Fingers must be kept from a pool toy's left propeller while water still reaches it. X runs aft, Y outward from the centre plane, Z up from the belly.

The propeller is 14 mm across on an axis at Y = 32.5, Z = 9.3. Its blades lie between X = 107.5 and 112.3, and its hub ends at 114.3. Ahead lies a 10.8 mm motor capsule from X = 83.4, to be steadied from below. A fin roofs the space: its underside is at Z = 14.5 at X = 108 and rises aft at 7°. Its trailing edge is near X = 114. The fin is hollowed round the capsule, and from X = 106.3 aft it is arched to a 16 mm circle on the propeller's axis, which clears the blades.

Bosses for 1.7 mm thread-forming screws face down at (95, 46.3) and (104, 46.3), Z = 11.5, and at (97.3, 19.6), Z = 3.4, under the belly. The belly's flank is at Y = 26 at X = 95 and Y = 23.7 at X = 115.

No opening may pass a 5 mm rod. It takes 20 N up or down. Nothing may hang below Z = -1. Yearly need: 200,000.

This is a cage that must stay open to flow, so I make it a bowl with 1.3 mm walls, closed above by the fin. Injection-moulded ABS takes knocks and pool water. All slots run vertically through the bowl, so a two-plate tool forms them without slides.

Water enters through lengthwise slots, most of them 2 mm wide. The outer ones curl round the nose. It leaves through the open rear, where two bars stand 4.8 mm apart, face to face. They start at X = 113, behind the blades. The outer bar is 1.4 mm thick, and a lip on the outer wall leaves 4.6 mm beside it. The inner gap ends at the belly's flank. With a 1.4 mm bar it would be 28.7 - 23.7 = 5.0 mm, which has no margin for moulding scatter, so some guards would let the 5 mm rod through. The inner bar is therefore 0.4 mm thicker toward the belly, 1.8 mm in all, which leaves 28.3 - 23.7 = 4.6 mm. This gap must still be gauged. At the inner bar's face the fin's arch comes down to Z = 16.1, so both bars step down to Z = 15.9 under the fin.

Two 1.1 mm ribs, hollowed to 10.8 mm, cradle the capsule. Two ears outboard and a 1.8 mm foot under the belly take the screws, so the bowl is held on both sides against the 20 N.

The part in CadQuery (millimetres):

```python
"""Left guard. It is drawn as the right one and mirrored at the end, so the finished part lies at negative Y: the brief's outward Y is -Y here."""

import math
import cadquery as cq

RIB = 1.1
DRAFT = 1.0
PLAY = 0.2  # between mouldings
SMALL_SCREW_D = 1.7
BODY = [
    (0, 21, 6, 10, 26.5, 2.2, 2.8),
    (10, 21.5, 2.5, 10, 27.5, 2.2, 2.9),
    (20, 22, 1, 9.5, 31, 2.3, 3.0),
    (40, 24, 0, 9.5, 38, 2.4, 3.1),
    (65, 26.5, 0, 9.5, 45.5, 2.4, 3.0),
    (90, 26.3, 1.5, 10.5, 52, 2.3, 2.7),
    (115, 23.7, 5.5, 13.5, 55.3, 2.2, 2.3),
    (135, 21, 10, 18.5, 55.7, 2.1, 2.1),
    (165, 17.7, 15, 25, 52.3, 2.1, 2.0),
    (190, 15, 18, 27.5, 47.3, 2.1, 2.0),
    (210, 12.5, 20.5, 29, 43.5, 2.1, 2.0),
    (235, 9.3, 23, 30, 40.5, 2.1, 2.1),
    (250, 7.4, 24.3, 30, 38.8, 2.1, 2.1),
    (275, 4.5, 25.5, 30, 35.5, 2.1, 2.1),
]
SNOUT_X, SNOUT_L = 0.5, 15
FIN_Z, FIN_PITCH, FIN_PITCH_X = 14.5, 7, 108  # the pectoral fins are pitched nose down about this line
PECTORAL = [
    (22, 78.2, 114.5, FIN_Z, 8.8, 3.8), (32, 78.8, 114, FIN_Z, 8.4, 3.8), (40, 80.4, 113, FIN_Z, 7.2, 2.6), (47, 83, 111, FIN_Z, 6, 1.6),
    (55, 87.2, 109.7, FIN_Z, 5, 1.3), (63, 93.2, 112.2, FIN_Z, 4, 1.2), (69, 99.2, 116, FIN_Z, 3.2, 1.1),
    (73, 105, 117.8, FIN_Z, 2.5, 1.1), (75, 109.8, 117, FIN_Z, 1.8, 1), (75.6, 112.6, 115.4, FIN_Z, 1.2, 0.9),
]
HINGE_X = [137, 171, 192.5, 212.5, 239, 252, 265]
POD_Y, POD_Z = 32.5, 9.3
GUARD = [(79.3, 30, 12.6, 0), (86, 31.3, 11.8, 0), (95, POD_Y, 10.7, 0), (115.5, POD_Y, 10.7, 0)]  # x, middle, half width, bottom
GUARD_NOSE_L, GUARD_WALL, GUARD_SWEEP = 9, 1.3, 24
GUARD_SLOTS = [(9.3, 3.4, 6.6), (7.8, 1.4, 1), (4.2, 2, 1), (0.4, 2, 1), (-3.4, 2, 1)]
GUARD_SLOT_X = (91, 106)  # their straight part
GUARD_SCREWS, GUARD_EAR_Z = [(95, 46.3), (104, 46.3)], 11.5
GUARD_FOOT, GUARD_FOOT_Z, GUARD_FOOT_T, GUARD_EAR_W = (97.3, 19.6), 3.4, 1.8, 4.4  # the third screw, into the belly
GRILLE_X, GRILLE_Y, GRILLE_T, GRILLE_TOP = 113, 3.1, 1.4, 17.8
GRILLE_MORE = 0.4  # the inner bar is so much thicker, on the belly's side
OUTLET_LIP_X, OUTLET_LIP_Y = 112, 8.4  # its front, and its face out from the pod's axis
MOTOR_L = 16
MOTOR_X = 103.5  # its front face, which looks aft
CAPSULE_D = 10.8
CAPSULE_END = 2.3
CRADLE_X = (92.5, 102)
PROP_X = MOTOR_X + CAPSULE_END + 0.5
TERMINAL_X = MOTOR_X - MOTOR_L - 0.8


def slope(degrees):
    return math.tan(math.radians(degrees))


def curve(rows):
    """A smooth function of the first column that passes through the other columns and never overshoots them."""
    rates = [[(v - u) / (b[0] - a[0]) for u, v in zip(a[1:], b[1:])] for a, b in zip(rows, rows[1:])]
    ways = [rates[0], *([2 * p * q / (p + q) if p * q > 0 else 0 for p, q in zip(a, b)] for a, b in zip(rates, rates[1:])), rates[-1]]

    def at(x):
        k = sum(x > row[0] for row in rows[1:-1])
        h = rows[k + 1][0] - rows[k][0]
        t = (x - rows[k][0]) / h
        return [(1 + 2 * t) * (1 - t) ** 2 * a + t * (1 - t) ** 2 * h * p + t * t * (3 - 2 * t) * b + t * t * (t - 1) * h * q
                for a, b, p, q in zip(rows[k][1:], rows[k + 1][1:], ways[k], ways[k + 1])]

    return at


def stations(start, end, count, sizes):
    """Places from start to end at even steps along the outline that sizes(x) gives."""
    fine = [start + (end - start) * (1 - math.cos(math.pi * k / 400)) / 2 for k in range(401)]
    run = [0]
    for a, b in zip(fine, fine[1:]):
        run.append(run[-1] + math.hypot(b - a, max(abs(v - u) for u, v in zip(sizes(a), sizes(b)))))
    along = curve(list(zip(run, fine)))
    return [along(run[-1] * k / (count - 1))[0] for k in range(count)]


def blunt(x, start, length):
    """How much of its full size a round nose has reached at x."""
    return (1 - max(1 - (x - start) / length, 0) ** 2.2) ** (1 / 2.2)


def arch(x, y, half, base, high, full):
    """Half an oval across X, over its base line or under it, leaning in from the base for draft."""
    lean, step, points = slope(1.5) * abs(high), math.pi / 12, []
    for k in range(13):
        c, s = math.cos(k * step), abs(math.sin(k * step))
        r = (abs(c) ** full + s**full) ** (-1 / full)
        points.append(cq.Vector(x, y + (half - lean * r * s) * r * c, base + high * r * s))
    tangents = [cq.Vector(0, -lean, way * high) * step for way in (1, -1)]
    return cq.Edge.makeSpline(points, tangents=tangents, parameters=list(range(13)), scale=False)


def closed(edge, past=0):
    """An arch closed by its base line, or by a skirt that runs so far past it in Z."""
    start, end = edge.startPoint(), edge.endPoint()
    corners = [end, start]
    if past:
        corners[1:1] = [end + cq.Vector(0, 0, past), start + cq.Vector(0, 0, past)]
    return cq.Wire.assembleEdges([edge, *(cq.Edge.makeLine(a, b) for a, b in zip(corners, corners[1:]))])


body_line = curve(BODY)


def girth(x, wall=0):
    """The body at x, so far under its skin: half width, belly, widest line, back, fullness above and below."""
    half, low, mid, top, above, below = body_line(x)
    inset = [wall * math.hypot(1, b - a) for a, b in zip(body_line(x - 0.5), body_line(x + 0.5))]
    nose = blunt(x, SNOUT_X + wall, SNOUT_L - wall)
    return (half - inset[0]) * nose, mid + (low + inset[1] - mid) * nose, mid, mid + (top - inset[3] - mid) * nose, above, below


def head(wall=0, past=0):
    """The head below its widest line, so far under its skin, and carried on past the rim."""
    sections = []
    for x in stations(SNOUT_X + wall + 0.1, HINGE_X[0] + 7 + wall, 34, lambda x: girth(x, wall)[:4]):
        half, low, mid, top, above, below = girth(x, wall)
        sections.append(closed(arch(x, 0, half, mid, low - mid, below), past))
    return cq.Workplane(obj=cq.Solid.makeLoft(sections))


def fin_z(x):
    """Height of the pectoral fins' underside."""
    return FIN_Z + (x - FIN_PITCH_X) * slope(FIN_PITCH)


def fin_plane(above=0):
    return cq.Plane(origin=(FIN_PITCH_X, 0, FIN_Z + above), xDir=(0, 1, 0), normal=(-slope(FIN_PITCH), 0, 1))


guard_line = curve(GUARD)


def pod(wall=0, past=0):
    """The right guard's bowl; with a wall, the room inside, open at the top and the rear."""

    def sizes(x):
        y, half, low = guard_line(x)
        base, nose = fin_z(x) + wall / 3, blunt(x, GUARD[0][0] + wall, GUARD_NOSE_L - wall)
        return y, (half - wall) * nose, base, (low + wall - base) * nose

    places = stations(GUARD[0][0] + wall + 0.08, GUARD[-1][0] + wall, 22, sizes)
    return cq.Workplane(obj=cq.Solid.makeLoft([closed(arch(x, *sizes(x), 2.2), past) for x in places]))


def rib(x, y, foot, top, draft=0.6):
    """A drafted rib that measures x by y at its free edge top."""
    more = slope(draft) * abs(top - foot)
    long, wide = max(x) - min(x), max(y) - min(y)
    return (
        cq.Workplane("XY", origin=(sum(x) / 2, sum(y) / 2, foot))
        .rect(long + 2 * more, wide + 2 * more)
        .workplane(offset=top - foot)
        .rect(long, wide)
        .loft(ruled=True)
    )


def around(middle, size):
    return middle - size / 2, middle + size / 2


def along_pod(x, d):
    """A cylinder on the right propeller's axis."""
    return cq.Workplane("YZ", origin=(x[0], POD_Y, POD_Z)).circle(d / 2).extrude(x[1] - x[0])


def beyond(plane):
    """A block that fills the space in front of a plane, to trim with."""
    return cq.Workplane(plane).box(300, 300, 100, centered=(True, True, False))


def guard_slot(out, width, top):
    """An intake slot; the outer ones curl round the pod's nose."""
    start, end = GUARD_SLOT_X
    y, h = POD_Y + out, width / 2
    slot = cq.Workplane("XY", origin=(0, 0, -1))
    if out > 1:
        r = out + 0.7

        def at(degrees, radius, ahead=0):
            c, s = math.cos(math.radians(degrees)), math.sin(math.radians(degrees))
            return start + radius * c - ahead * s, y - r + radius * s + ahead * c

        slot = (
            slot.moveTo(end, y - h)
            .threePointArc((end + h, y), (end, y + h))
            .lineTo(start, y + h)
            .threePointArc(at(130, r + h), at(170, r + h))
            .threePointArc(at(170, r, h), at(170, r - h))
            .threePointArc(at(130, r - h), (start, y - h))
            .close()
        )
    else:
        slot = slot.center((start + end) / 2, y).slot2D(end - start + width, width)
    return slot.extrude(FIN_Z + 5).cut(beyond(fin_plane(-top)))


def ahead_of_outlet(part):
    """Trims a guard at its drafted outlet, whose outer side follows the fin's trailing edge."""
    for sweep_angle in (0, GUARD_SWEEP):
        part = part.cut(beyond(cq.Plane(
            origin=(GUARD[-1][0] - 0.05, POD_Y + GRILLE_Y + 1, FIN_Z + 1),
            xDir=(-slope(sweep_angle), 1, 0),
            normal=(1, slope(sweep_angle), -slope(DRAFT)),
        )))
    return part


def screw_tab(screw, root, top, thickness):
    """A rounded tab that runs in Y from its root to just past its screw."""
    x, y = screw
    tip = y + math.copysign(GUARD_EAR_W / 2, y - root)
    return (
        cq.Workplane("XY", origin=(x, (root + tip) / 2, top))
        .rect(GUARD_EAR_W, abs(tip - root))
        .extrude(-thickness)
        .edges("|Z")
        .fillet(0.5)
        .faces(">Z")
        .workplane(origin=(x, y, top))
        .hole(SMALL_SCREW_D + 0.2)
    )


rim, rear, (foot_x, foot_y) = POD_Y + GUARD[-1][2], GUARD[-1][0], GUARD_FOOT
room = pod(GUARD_WALL / 2, 4)  # reaches halfway into the wall

cradles = [rib(around(x, RIB), around(POD_Y, 7), -1, POD_Z - 3) for x in CRADLE_X]
ribs = cradles[0].union(cradles[1]).cut(along_pod((TERMINAL_X, PROP_X), CAPSULE_D))
# bars across the outlet; their tops lean on the fin's trailing edge, and step down under its arch
for y, more in zip(around(POD_Y, 2 * GRILLE_Y), (GRILLE_MORE, 0)):
    face = y - GRILLE_T / 2 - more
    trail = curve(PECTORAL)(face)[1] + 0.05
    bar = rib((GRILLE_X, rear + 3), (face, y + GRILLE_T / 2), -1, GRILLE_TOP)
    ribs = ribs.union(bar.cut(rib((GRILLE_X - 1, trail), around(y, 3), 20, GRILLE_TOP - 1.9)))
# a lip on the outer wall keeps the opening beside the bars under 5 mm
ribs = ribs.union(rib((OUTLET_LIP_X, rear), (POD_Y + OUTLET_LIP_Y, rim), -1, FIN_Z))
ribs = ribs.intersect(room)

# reaches in under the belly, so that the guard is held on both sides and props the fin
foot = (
    screw_tab(GUARD_FOOT, POD_Y - 5, GUARD_FOOT_Z, GUARD_FOOT_T)
    .union(rib(around(foot_x, GUARD_EAR_W + 0.1), (foot_y + 3, POD_Y - 5.5), 9, GUARD_FOOT_Z - 0.5))
    .cut(room)
)

bowl = pod().union(foot).cut(pod(GUARD_WALL))
for slot in GUARD_SLOTS:
    bowl = bowl.cut(guard_slot(*slot))
bowl = bowl.cut(head(-PLAY, 30)).union(ribs)
for screw in GUARD_SCREWS:
    bowl = bowl.union(screw_tab(screw, rim - 1.2, GUARD_EAR_Z, 1.2))

result = ahead_of_outlet(bowl).mirror("XZ")
```
